Liquid leaves a solvent bottle through this pickup, which hangs from a socket in the cap and is pushed in and pulled out by hand with less than 25 N. Taking the socket's mouth as datum, the socket is 3.10 to 3.13 mm in diameter and runs 5 mm up to a step with a 2.7 mm hole; the bottle's rim lies 0.9 to 4.3 mm below the datum, and the floor of the smallest bottle 55 mm below the rim. It carries 10 ml/min of acetonitrile, methanol, hexane or THF with less than 5 mbar lost, must let no air in at the socket, is autoclaved at 121 °C, and is needed 20,000 times a year.

Stock extruded PTFE tube stands the solvents and the autoclave, and only needs cutting.

The outside is 3.18 mm, bought to ±0.03 mm. In the socket that gives 0.02 to 0.11 mm of interference, so the tube seals and holds without a fastener. Ordinary tube with a wider tolerance could be loose or too stiff to push in. The ends are cut square so that the upper one seats all round on the step.

A 1.58 mm bore loses about 0.5 mbar at 10 ml/min over the full length with methanol, the most viscous of the four, and leaves a 0.8 mm wall to press against the socket.

The smallest bottle needs up to 64.3 mm: 5 in the socket, 4.3 to the rim and 55 to the floor. I supply 74 mm, and the user trims the lower end to the bottle, at a slant, because a square end standing on the floor would shut off the liquid. When heat has slackened the grip, a 5 mm cut at the top restores some of it but costs 5 mm of reach.

The part in FreeCAD (millimetres):

```python
"""Dip tube, upright as in use: its lower end is at z = 0, and the socket's mouth comes at z = 69."""

import FreeCAD as App
import Part
from FreeCAD import Vector

TUBE_D = 3.18  # close-tolerance tube
TUBE_BORE = 1.58
TUBE_L = 74  # cut to suit the bottle

tube = Part.makeCylinder(TUBE_D / 2, TUBE_L)
tube = tube.cut(Part.makeCylinder(TUBE_BORE / 2, TUBE_L))

result = tube
Part.show(result)
```
